A control unit on a cart needs its rear and side walls. Datum: the middle of the rear lower edge of its base plate; y runs forwards, z up.

The base is 370 mm wide, 257 mm long and 3 mm thick. It is screwed on from below with M4 at x ±173, y 60 and 210.

A control panel closes the top. Its underside is level at z 227.5 between y 50 and 220, and falls at 16° behind that. M4 screws enter from above at x ±173, y 100 and 195.

The front cover fits between the sides, with M4 screws through them at y 212, z 22 and 193. Its upper edge slopes from z 206 at y 257 to z 227.5 at y 220.

A stop button in the panel's sloping part, at x 158, y 22, may be struck with 150 N. Wiring is done with the front off. 100 a year, indoors.

Rear wall and both sides come from one 1.5 mm DC01 blank as a U, so there is no seam at the rear corners. The front stays open for wiring.

Base and panel are both screwed on from outside, so the shell must hold the threads. Each side has a 20 mm lip at the bottom and another at the top, folded inwards, with 5.4 mm holes for M4 clinch nuts. Sheet of 1.5 mm would hold too little thread by itself. The lips also stiffen the level edges, but the upper ones start at y 70, ahead of the stop button. A blow on the button bends the panel down about 0.4 mm, onto the plain top edge of the rear wall near its corner. Spread over 10 mm of that edge, 150 N is 10 N/mm², which the sheet carries easily.

The lower lips are 190 mm long and the upper ones 140 mm. They stop before the corners, with 2 mm reliefs at their ends, so they fold freely.

The top edges follow the panel's 16° fall at the rear and the cover's slope at the front. Plain 4.5 mm holes take the cover's screws.

The part in CadQuery (millimetres):

```python
"""Unit shell. Rear wall and both sides, with lips for the base and the panel."""

import math
import cadquery as cq

THIN = 1.5
SHEET = 3
RELIEF = 2
CLEAR = {3: 3.4, 4: 4.5, 5: 5.5, 6: 6.6, 8: 9}  # ISO 273 medium
CLINCH_HOLE = {4: 5.4, 5: 6.4, 6: 8.7}
SIDES = (-1, 1)
UNIT_X, UNIT_REAR, UNIT_FRONT, UNIT_Z, UNIT_TOP = 185, 320, 577, 308, 537
PANEL_KNEE_Y = 370
PANEL_FRONT = 540
PANEL_SLOPE = 16
UNIT_BROW_Z = 514
UNIT_LIP, UNIT_LIP_X = 20, 173
FLOOR_LIP, TOP_LIP, FLOOR_SCREW_Y, PANEL_SCREW_Y = (355, 545), (390, 530), (380, 530), (420, 515)
FRONT_SCREW_Y, FRONT_SCREW_Z = 532, (330, 501)

UNIT_L = UNIT_FRONT - UNIT_REAR
PANEL_REAR_Z = UNIT_TOP - (PANEL_KNEE_Y - UNIT_REAR) * math.tan(math.radians(PANEL_SLOPE))
BEND = 2 * THIN  # outer radius of a fold


def unit_side(points):
    return [(y - UNIT_REAR, z - UNIT_Z) for y, z in points]


def block(half_x, y0, z0, z1, radius):
    """A block from y0 to the front of the unit, with its rear corners rounded."""
    return (
        cq.Workplane("XY", origin=(0, y0, z0))
        .box(2 * half_x, UNIT_L - y0, z1 - z0, centered=(True, False, False))
        .edges("|Z and <Y")
        .fillet(radius)
    )


def lip(y0, y1, z, way):
    """The lip on the right side, folded inward at z; its upright runs up or down into the wall."""
    x = UNIT_X
    return (
        cq.Workplane("XZ", origin=(0, y0, 0))
        .moveTo(x - UNIT_LIP, z)
        .lineTo(x - BEND, z)
        .tangentArcPoint((x, z + way * BEND), relative=False)
        .lineTo(x, z + way * 10)
        .lineTo(x - THIN, z + way * 10)
        .lineTo(x - THIN, z + way * BEND)
        .tangentArcPoint((x - BEND, z + way * THIN), relative=False)
        .lineTo(x - UNIT_LIP, z + way * THIN)
        .close()
        .extrude(y0 - y1)
    )


top, low = UNIT_TOP - THIN - UNIT_Z, SHEET
rear = PANEL_REAR_Z - THIN - 0.5

# Rear wall and sides, trimmed to the side outline
side = (
    cq.Workplane("YZ")
    .polyline(unit_side([
        (UNIT_REAR, UNIT_Z), (UNIT_FRONT, UNIT_Z), (UNIT_FRONT, UNIT_BROW_Z),
        (PANEL_FRONT, UNIT_TOP - THIN), (PANEL_KNEE_Y + 4, UNIT_TOP - THIN),
        (UNIT_REAR + 4, rear + 0.2), (UNIT_REAR, rear + 0.2),
    ]))
    .close()
    .extrude(UNIT_X, both=True)
)
shell = (
    block(UNIT_X, 0, low, top, BEND)
    .cut(block(UNIT_X - THIN, THIN, low, top, THIN))
    .intersect(side)
)

# Lips, with relief at their ends, and their clinch holes
for (y0, y1), z, way, screw_y in (
    (FLOOR_LIP, low, 1, FLOOR_SCREW_Y),
    (TOP_LIP, top, -1, PANEL_SCREW_Y),
):
    y0, y1 = y0 - UNIT_REAR, y1 - UNIT_REAR
    depth = BEND + RELIEF
    relief = cq.Workplane("XY", origin=(0, (y0 + y1) / 2, z + way * depth / 2)).box(
        2 * UNIT_X, y1 - y0 + 2 * RELIEF, depth
    )
    right = lip(y0, y1, z, way)
    clinch_holes = (
        cq.Workplane("XY", origin=(0, 0, z))
        .pushPoints([(s * UNIT_LIP_X, y - UNIT_REAR) for s in SIDES for y in screw_y])
        .circle(CLINCH_HOLE[4] / 2)
        .extrude(2, both=True)
    )
    shell = shell.cut(relief).union(right).union(right.mirror("YZ")).cut(clinch_holes)

# Front screws, through both sides
front_holes = (
    cq.Workplane("YZ")
    .pushPoints(unit_side([(FRONT_SCREW_Y, z) for z in FRONT_SCREW_Z]))
    .circle(CLEAR[4] / 2)
    .extrude(UNIT_X + 2, both=True)
)

result = shell.cut(front_holes)
```
